Design the hand-side skin of a padded hand strap; 2,000 a year. It encloses a soft filling that spreads the strap's pull over the back of the hand.

Use the plane where this skin meets the outer cover as datum, with x along the strap from the pad's middle. The cover's edges, which this skin meets, are 46 mm apart at x = 0 and 36 mm apart at the ends, x = ±53. The strap is 20 mm wide, leaves through both ends and reaches 5.85 mm from the datum on the hand's side. The filling should be at least 10 mm thick in the middle. One long edge must open, so that the user can set the strap's length.

With the strap tight and empty, the tester's side lies about 23 mm from the datum at x = 0. The strap pulls with up to 150 N. Skin contact, sweat and dust are normal.

A hand needs a soft, rounded surface without seams in the middle. One piece of 1 mm fabric, stretched over a form, gives that. One long edge is sewn to the cover; hook-and-loop tape shuts the other.

If both long edges ended at the datum, they would only butt against the cover's, 1 mm on 1 mm, with no lap for seam or tape. The skin therefore has a 10 mm seam allowance along the sewn edge and a 20 mm flap along the other. Both are drawn flat, as they leave the form; they fold round the cover's edges and lie on its outside, away from the hand. The flap carries 16 mm hook tape along its free edge, on the side that meets the cover. The cover's designer is asked to sew 16 mm loop tape along the cover's outside, 2 mm from the edge that opens.

The skin is 18 mm deep at the middle. Less its own 1 mm and the strap's 5.85 mm, this leaves 11.1 mm for the filling. It also stays about 5 mm off the tester's side when the strap is tight.

Toward the ends the depth falls to 8.5 mm and the width between the laps from 46 to 36 mm, following the cover. The pad is thus thickest over the middle of the hand and thin where the strap leaves. The cross-section is rounded at both edges, and the curves along the length are gentle, so that the fabric stretches without folds. Both ends stay open for the strap.

The part in CadQuery (millimetres):

```python
"""Pad lining."""

import cadquery as cq

PAD_ROWS = [(-53, 36, 4.1, 8.5), (-44, 40, 4.2, 13), (-22, 44.5, 5.6, 17), (0, 46, 6.5, 18), (22, 45, 6.1, 17),
            (44, 41, 4.2, 13.5), (53, 36, 4.1, 8.5)]  # along, width, depth outward and inward; square ends
COVER_T = 1
SEAM, FLAP = 10, 20  # laps that fold onto the cover's outside: one is sewn, the other carries 16 mm tape


def pillow(inward, inset=0):
    """The strap's pad along x, as deep as its outer or its inner half."""
    sections = [
        cq.Workplane("YZ", origin=(x, 0, 0)).slot2D(width - 2 * inset, 2 * (depth[inward] - inset)).val()
        for x, width, *depth in PAD_ROWS
    ]
    return cq.Workplane(obj=cq.Solid.makeLoft(sections))


inward = True

upper_half = cq.Workplane("XY").box(200, 100, 50, centered=(True, True, False))

# Both laps lie flat on the datum, as they leave the form
outline = [(x, width / 2 + FLAP) for x, width, *_ in PAD_ROWS]
outline += [(x, -width / 2 - SEAM) for x, width, *_ in PAD_ROWS[::-1]]
laps = cq.Workplane("XY").polyline(outline).close().extrude(COVER_T)

result = pillow(inward).intersect(upper_half).union(laps).cut(pillow(inward, COVER_T))
```
